- The rear panel of a plush dog's head skin. It is closed last, after the head has been padded.
- Datum: the point on the mid-plane where the side seam meets the neck hem.
- The hem plane rises 8° toward the back. The side seam's plane is square to it, so it leans forward going up.
- Along that seam it joins the face and topknot panels. Their outline is 73 mm wide at the cheeks, about 79 mm at the topknot and about 72 mm high.
- A stretch gusset, 1 mm thick, is sewn to the hem.
- An ear, sewn to the face panel, hangs against each side. Its root is 37 mm from the mid-plane and 23.5 mm above the datum, and it covers this panel to some 17 mm behind the datum. The fur lies flat under it.
- A plastic brim, 1.8 mm thick, lies 10 mm above the hem plane and reaches 34 mm to each side and 32 mm back. The panel is fixed to it.
- In the pack a card wall stands 48 mm behind the datum.
- Children pull and stroke it; sewing time is short.
- Make 150,000 a year.

One piece of 2 mm plush covers the whole back of the head. It needs no full centre seam, which saves sewing, only a dart down the middle from the crown. The cloth must measure about 98 mm from hem to crown and 125 mm round the back. Cut flat without a dart, its edge over the crown would be at least 2 × (31 + 92) = 246 mm, and the face and topknot panels offer about 198 mm. Plush does not ease in the 48 mm left over; it puckers. In the flat pattern the dart is about 60 mm wide at the edge, and both its sides are 50 mm long. The edge is cut to meet those sides, so that the middle, once sewn, still measures 48 + 50 = 98 mm. That brings the edge to about 2 × (31 + 66) = 194 mm, and the cloth's stretch over the padding does the rest. The model shows the panel with its dart sewn shut, as a dip of 0.7 mm in the pile.

With the dart already sewn, its edges lie in just two planes, the hem and the side seam. The operator therefore closes one continuous seam over the crown and one along the neck. Just above the hem the cloth lies on the brim's edge and is glued there, so a tug on the fur goes into the plastic before it reaches the gusset's stitches.

The topknot stands 7.5 mm proud at the crown. On this panel the step fades out over a broad band toward the nape, so there is no ridge at the back. The fullest point is about 37 mm behind the datum, some 11 mm clear of the card wall, so the pile is not crushed in the pack.

The model, in FreeCAD:

```python
"""Nape fur, in the dog's own axes: the nose points to -y, and z is up. The brief's datum is at (0, -45, 88.5)."""

import math
import FreeCAD as App
import Part
from FreeCAD import Vector


def place(at, x=0, y=0, z=0):
    """A placement at a point, turned about its own x, then y, then z."""
    turn = App.Rotation(Vector(1, 0, 0), x) * App.Rotation(Vector(0, 1, 0), y) * App.Rotation(Vector(0, 0, 1), z)
    return App.Placement(Vector(*at), turn)


PLUSH = 2
VELOUR = 1
HEAD_ROWS = [(78, 21, -67, -25, 2.3), (85, 29, -76, -18, 2.4), (93, 34.5, -80, -13, 2.5), (103, 36.5, -82, -11, 2.5), (114, 36, -82, -10, 2.5),
             (124, 35, -82, -12, 2.4), (133, 32.5, -81, -17, 2.2), (141, 27, -77, -23, 2.1), (148, 19, -71, -31, 2), (152, 10.5, -62.5, -40.5, 2),
             (153.3, 4.5, -56, -46.5, 2), (153.6, 1.2, -52.4, -50, 2)]
NECKLINE = place((0, -45, 88.5), x=8)  # the head's lower hem rises toward the nape
HEAD_SEAM = NECKLINE * place((0, 0, 0), x=-90)
BROW_SEAM = NECKLINE * place((0, 0, 42))
BROW_Z, BROW_FALL, TOPKNOT, SEAM_DIP = 129.5, 0.08, 7.5, 0.7
NAPE_DART = 139.5  # the height of the dart's point, 50 down the cloth from the crown's edge; in the flat pattern the dart is 60 wide at that edge
MUZZLE, MUZZLE_Z, MUZZLE_WIDTH, MUZZLE_HEIGHT = 17.5, 100.5, 55, 36
EYE_D, EYE_AT, EYE_SPLAY = 11, (18.5, -80, 115), 22
NOSE_AT = (0, -97.5, 106.5)
NOSE_LIFT = 25
SEATS = [*(place((side * EYE_AT[0], *EYE_AT[1:]), z=side * EYE_SPLAY) * place((0, 0, 0), x=90) for side in (1, -1)), place(NOSE_AT, x=90 - NOSE_LIFT)]
EAR_ROWS = [(-55, 28, -5, 21.5, 2.3), (-40, 28, -5, 21, 2.3), (-22, 25, -5.5, 19, 2.3), (-4, 21, -6.5, 16.5, 2.3)]
EAR_TOP = 20
EAR_ROOT, EAR_SPLAY, EAR_SWING, EAR_TWIST = (37.2, -50, 112), 8.5, 6, 6
EARS = {side: place((side * EAR_ROOT[0], *EAR_ROOT[1:]), -EAR_SWING, -side * EAR_SPLAY, -side * (90 + EAR_TWIST)) for side in (1, -1)}


def even(rows, count):
    """Rows at even steps, on curves that pass through the given ones and never overshoot them."""
    steps = [math.hypot(b[0] - a[0], max(abs(v - u) for u, v in zip(a[1:4], b[1:4]))) for a, b in zip(rows, rows[1:])]
    rates = [[(v - u) / h for u, v in zip(a, b)] for a, b, h in zip(rows, rows[1:], steps)]
    slopes = [rates[0], *([2 * p * q / (p + q) if p * q > 0 else 0 for p, q in zip(a, b)] for a, b in zip(rates, rates[1:])), rates[-1]]
    out = []
    for i in range(count):
        s, k = i * sum(steps) / (count - 1), 0
        while k < len(steps) - 1 and s > steps[k]:
            s, k = s - steps[k], k + 1
        t, h = s / steps[k], steps[k]
        out.append([(1 + 2 * t) * (1 - t) ** 2 * a + t * (1 - t) ** 2 * h * p + t * t * (3 - 2 * t) * b + t * t * (t - 1) * h * q
                    for a, b, p, q in zip(rows[k], rows[k + 1], slopes[k], slopes[k + 1])])
    return out


def normals(grid):
    last = len(grid) - 1
    return [[(ring[(k + 1) % len(ring)] - ring[k - 1]).cross(grid[min(i + 1, last)][k] - grid[max(i - 1, 0)][k]).normalize()
             for k in range(len(ring))] for i, ring in enumerate(grid)]


def ring_wire(ring):
    curve = Part.BSplineCurve()
    curve.interpolate(Points=ring, PeriodicFlag=True, Parameters=[float(k) for k in range(len(ring) + 1)])
    return Part.Wire([curve.toShape()])


def pad(rows, depth=0, relief=None, around=48, count=24):
    """A smooth solid lofted through rows. relief(point, normal, bearing) sculpts it; depth gives the solid that lies so far under its surface."""
    bearings = [2 * math.pi * (k / around + 1 / 8) for k in range(around)]
    grid = []
    for z, half, front, rear, full in even(rows, count):
        reach = [(abs(math.cos(t)) ** full + abs(math.sin(t)) ** full) ** (-1 / full) for t in bearings]
        grid.append([Vector(half * r * math.cos(t), (front + rear) / 2 + (rear - front) / 2 * r * math.sin(t), z) for r, t in zip(reach, bearings)])
    if relief:
        grid = [[relief(p, n, t) for p, n, t in zip(ring, ways, bearings)] for ring, ways in zip(grid, normals(grid))]
    grid = [[p - n * depth for p, n in zip(ring, ways)] for ring, ways in zip(grid, normals(grid))]
    for end in (0, -1):
        level = sum(p.z for p in grid[end]) / around
        grid[end] = [Vector(p.x, p.y, level) for p in grid[end]]
    return Part.makeLoft([ring_wire(ring) for ring in grid], True, False, False, 8)


def swell(p, centre, size, blunt=1.7):
    """1 at the centre, fading to 0 on the ellipsoid of that size."""
    d = math.hypot(*((a - b) / c for a, b, c in zip(p, centre, size)))
    return math.cos(math.pi / 2 * min(d, 1) ** blunt) ** 2


def fade(value, start, end):
    t = min(max((value - start) / (end - start), 0), 1)
    return t * t * (3 - 2 * t)


def locks(p, n, bearing, number):
    """Wavy locks of long pile, between -1 and 1; they die out toward a crown or a tip."""
    return math.cos(number * (bearing + math.pi / 2) + 1.6 * math.sin(p.z / 6) * math.cos(3 * bearing)) * fade(abs(n.z), 0.92, 0.3)


def head_relief(p, n, bearing):
    front, rear = HEAD_ROWS[5][2:4]
    blend = 5.5 + 12 * fade(p.y, front + 10, rear)  # a step at the brow, which runs out toward the nape
    topknot = fade(p.z - BROW_Z - BROW_FALL * (front - p.y), -blend, blend)
    muzzle = swell(p, (0, front, MUZZLE_Z), (MUZZLE_WIDTH / 2, 60, MUZZLE_HEIGHT / 2), 2.1)
    p = p + n * (topknot * (TOPKNOT + 0.45 * locks(p, n, bearing, 16))) - Vector(0, MUZZLE * muzzle, 0)
    for seat in SEATS:  # eyes and nose draw the fur flat under them
        out = seat.Rotation.multVec(Vector(0, 0, 1))
        height = (p - seat.Base).dot(out)
        if height > -EYE_D:
            p = p - out * (height * fade((p - out * height - seat.Base).Length, EYE_D + 1, EYE_D / 2 - 1))
    ear, (z, half, *_) = EARS[1 if p.x > 0 else -1], EAR_ROWS[-1]  # and the topknot hangs over the ears' roots
    q = ear.inverse().multVec(p)
    sink = max(q.y + VELOUR, 0) * fade(math.hypot(q.x / half, max(q.z - z, 0) / EAR_TOP), 1.3, 0.95)
    return p - ear.Rotation.multVec(Vector(0, 1, 0)) * sink


def seam_relief(p, n, bearing):
    """The pile dips where it is sewn: at the brow, at the dart from the nose to the chin, and at the dart from the crown down the nape."""
    p = head_relief(p, n, bearing)
    brow = fade(abs(BROW_SEAM.inverse().multVec(p).z), 3, 0) * fade(p.y, EAR_ROOT[1] - 10, EAR_ROOT[1] - 22)
    dart = fade(abs(p.x), 3, 0) * fade(p.z, NOSE_AT[2] - 4, NOSE_AT[2] - 7) * (n.y < 0)
    nape_dart = fade(abs(p.x), 4, 0) * fade(p.z, NAPE_DART, NAPE_DART + 3) * fade(HEAD_SEAM.inverse().multVec(p).z, -6, 0)
    return p - n * (SEAM_DIP * max(brow, dart, nape_dart))


def head_pad(depth=0):
    return pad(HEAD_ROWS, depth, seam_relief, around=72, count=40)


head_fur = head_pad().cut(head_pad(PLUSH))

# the nape lies above the neckline and behind the head's seam
behind = Part.makeBox(200, 100, 120, Vector(-100, 0, 0)).transformed(NECKLINE.toMatrix())
nape = head_fur.common(behind)

result = nape
Part.show(result)
```
